Kicks, kerbs and bollards meet the robot low on its nose, in front of the steering gear. Please design the shield.

Positions are ahead of the front axle and above the ground. It mounts on an aluminium block, 98 mm wide, whose face slopes back toward the ground at 30° from upright. The face runs from about 134 mm ahead, 193 high, to 110 ahead, 151 high. It has three M6 threads: two at 128.5 ahead and 182.4 high, 82 mm apart, and one on the centre line at 116.5 ahead and 161.6 high.

Above, a trim panel hangs in front of the shield's top. Its back face leans from 143 ahead at 279 high to 120 ahead at 328 high. Cover the gear up to about 320 mm, at least 170 mm wide, and stay 135 mm off the ground. Load: 500 N straight back, at any height. Stones and salt. 100 a year.

The worst kick lands on the top edge, 133 mm above the block's upper edge, so the shield is a cantilever. The sheet is 184 mm wide, but the block backs only 98 mm of it, and the bending crowds in there. At 4 mm thick it can reach 500 × 133 over 98 × 4²/6 mm³, or 254 MPa. Plain S235 yields at 235 and could stay bent after such a kick, so the sheet is S355MC, a steel made for cold bending. It yields at 355, 1.4 times the stress, and springs back. S235 would have to be 5 mm thick, which is a quarter heavier and comes too close to the suspension's bolt heads behind the shield.

It is laser-cut and bent twice. The foot lies flat on the sloping block, which also helps it ride over low edges. The middle stands upright, and the top leans back behind the trim panel, up to 326 mm. The foot ends 144 mm above the ground, with its lower corners cut back.

Three 6.6 mm holes match the block. The kick pries about the block's edge. The foot flexes, so the upper two screws, only 12 mm below that edge, take nearly all of it: about 3 kN each, which an M6 carries easily. Tumbling breaks the cut edges, so that the powder coat covers them and keeps out salt.

The model, in CadQuery:

```python
"""Nose guard."""

import cadquery as cq

X, Z = cq.Vector(1, 0, 0), cq.Vector(0, 0, 1)
BOTH = (1, -1)
GUARD_LINE, GUARD_HALF, GUARD_T = [(-119, 326), (-141, 280), (-141, 196), (-111, 144)], 92, 4  # S355MC sheet: at 4 mm, S235 could stay bent after a kick
GUARD_SLOPE = cq.Plane(
    origin=(0, *GUARD_LINE[2]),
    xDir=X,
    normal=(cq.Vector(0, *GUARD_LINE[3]) - cq.Vector(0, *GUARD_LINE[2])).cross(X),
)
GUARD_SCREWS = [(41, -18), (-41, -18), (0, -42)]
CLEAR = {2.5: 2.9, 3: 3.4, 4: 4.5, 5: 5.5, 6: 6.6, 8: 9, 10: 11}


def folded(line, t):
    """The section of a bent sheet, with sharp corners, whose metal lies to the left of line."""
    points = [cq.Vector(*p) for p in line]
    ways = [(b - a).normalized() for a, b in zip(points, points[1:])]
    far = []
    for p, a, b in zip(points, ways[:1] + ways, ways + ways[-1:]):
        q = p + Z.cross(a + b) * (t / (1 + a.dot(b)))
        far.append((q.x, q.y))
    return line + far[::-1]


guard = (
    cq.Workplane("YZ", origin=(-GUARD_HALF, 0, 0))
    .polyline(folded(GUARD_LINE, GUARD_T))
    .close()
    .extrude(2 * GUARD_HALF)
    # inside of the bends, then the outside
    .edges("|X and <<Y[-2]")
    .fillet(4)
    .edges("|X and <Y")
    .fillet(4 + GUARD_T)
)

for s in BOTH:
    guard = guard.cut(
        cq.Workplane(GUARD_SLOPE)
        .workplane(offset=1)
        .polyline([(s * GUARD_HALF, -8), (s * GUARD_HALF, -70), (s * 76, -70)])
        .close()
        .extrude(-GUARD_T - 2)
    )

guard = guard.cut(
    cq.Workplane(GUARD_SLOPE)
    .workplane(offset=1)
    .pushPoints(GUARD_SCREWS)
    .circle(CLEAR[6] / 2)
    .extrude(-GUARD_T - 2)
)

result = guard
```
